- Hangs a laser welding head from a robot's bracket, and closes openings in the head's back.
- Datum: the beam's axis (sideways 0) and the head's underside (height 0).
- Head's back face: from -40 to 22 mm sideways, 0 to 84 mm high. M5 threads at -33 and 15, each at heights 36 and 61. 5 mm dowels at (-33, 48.5) and (15, 73).
- Openings to cover: 13 mm at (-20, 50); 15 mm at (0, 50) and (0, 72); the end of a slot 38 mm wide and 10 mm high at (0, 19).
- Bracket: underside at height 143, 70 mm wide about the axis. M5 screws come down through it at ±26, 5 mm dowels at ±15, all in a row 6 mm behind the head's back face.
- Load: a head of about 2.5 kg; allow three times its weight in any direction.
- The head must return to its place after removal.
- 120 a year.

The bracket's screws come straight down, so the plate must take threads in its top edge. That sets the thickness: at 12 mm an M5 thread has 3.5 mm of metal on each side. Strength is no issue. A fore-and-aft 75 N at mid-head, 101 mm below the bracket, makes 7.6 N m, or about 4.2 MPa in a section 75 x 12 mm.

The plate is milled from 6061 bar, light for the wrist. It runs from 8 to 143 mm high and covers all four openings. It is as wide as the head, 62 mm, and widens to 75 mm at the top so that the bracket's screw at 26 mm, beyond the head's edge, has metal round it. Four counterbored holes sink the M5 heads level with the back. Two dowel holes locate the head, and two blind ones in the top edge, 9 mm deep, locate the bracket, so the beam returns to its place.

CAD program (build123d, mm):

```python
"""Head back plate. x is sideways from the beam's axis; heights run along -y, so the top edge lies at y = -143. The face at z = 0 bears on the head."""

from build123d import *

PITCH = {3: 0.5, 4: 0.7, 5: 0.8, 6: 1, 8: 1.25, 10: 1.5, 12: 1.75, 16: 2}  # ISO 261
CLEARANCE = {3: 3.4, 4: 4.5, 5: 5.5, 6: 6.6, 8: 9, 10: 11, 12: 13.5, 16: 18}  # ISO 273
COUNTERBORE = {3: 6.2, 4: 7.8, 5: 9.5, 6: 11, 8: 15, 10: 18, 12: 20}
HEAD_DOWN = 155
HEAD_Y = (-40, 22)
BRACKET, BRACKET_WIDTH = 12, 70
CUT = Mode.SUBTRACT
DOWNWARD = (Align.CENTER, Align.CENTER, Align.MAX)
CENTRE = [(0, 0)]


def level(z):
    return Plane.XY.offset(z)


def spots(plane, points):
    return [plane.location * Pos(*p) for p in points]


def holes(plane, d, depth, points=CENTRE):
    with Locations(*spots(plane, points)):
        Cylinder(d / 2, depth, align=DOWNWARD, mode=CUT)


def tapped(plane, m, depth, points=CENTRE):
    """Blind threads, drilled three pitches deeper."""
    holes(plane, m, depth, points)
    holes(plane, m - PITCH[m], depth + 3 * PITCH[m], points)


def dowel_holes(plane, d, depth, points=CENTRE):
    """Blind reamed holes, which end in the drill's point."""
    for spot in spots(plane, points):
        turned([(0, 0), (d / 2, 0), (d / 2, -depth), (0, -depth - 0.3 * d)], Plane(spot), CUT)


def counterbored(plane, m, depth, points=CENTRE, sink=None):
    holes(plane, CLEARANCE[m], depth, points)
    holes(plane, COUNTERBORE[m], sink or m, points)


def outline(*points):
    """A face through corners (x, y), rounded where a radius follows."""
    face = Face(Wire.make_polygon([p[:2] for p in points]))
    for p in points:
        if len(p) > 2 and p[2]:
            face = face.fillet_2d(p[2], [face.vertices().sort_by_distance((*p[:2], 0))[0]])
    return face if face.normal_at().Z > 0 else -face


def prism(plane, face, height, taper=0, mode=Mode.ADD):
    extrude(plane * face, amount=height, dir=plane.z_dir, taper=taper, mode=mode)


def turned(profile, plane=Plane.XY, mode=Mode.ADD):
    """Revolves corners (r, z) about a plane's normal."""
    revolve(plane * (Plane.XZ * outline(*profile)), Axis(plane.origin, plane.z_dir), mode=mode)


BACK_SCREWS = [(y, -z) for y in (-33, 15) for z in (36, 61)]
BRACKET_SCREWS = [(0, -26), (0, 26)]
HEAD_DOWEL, BRACKET_DOWELS, BACK_DOWELS = (5, 16), [(0, -15), (0, 15)], [(-33, -48.5), (15, -73)]
BACK_TOP = HEAD_DOWN - BRACKET
BACK_EDGE = Plane((0, -BACK_TOP, BRACKET / 2), (0, 0, 1), (0, -1, 0))

with BuildPart() as plate:  # it also shuts the cross bores of the body
    prism(Plane.XY, outline((HEAD_Y[0], -8, 3), (HEAD_Y[0], -BACK_TOP), (BRACKET_WIDTH / 2, -BACK_TOP), (BRACKET_WIDTH / 2, -120, 10), (HEAD_Y[1], -90, 10), (HEAD_Y[1], -8, 3)), BRACKET)
    counterbored(level(BRACKET), 5, BRACKET, BACK_SCREWS)
    holes(level(BRACKET), HEAD_DOWEL[0], BRACKET, BACK_DOWELS)
    tapped(BACK_EDGE, 5, 15, BRACKET_SCREWS)
    dowel_holes(BACK_EDGE, HEAD_DOWEL[0], HEAD_DOWEL[1] / 2 + 1, BRACKET_DOWELS)

result = plate.part
```
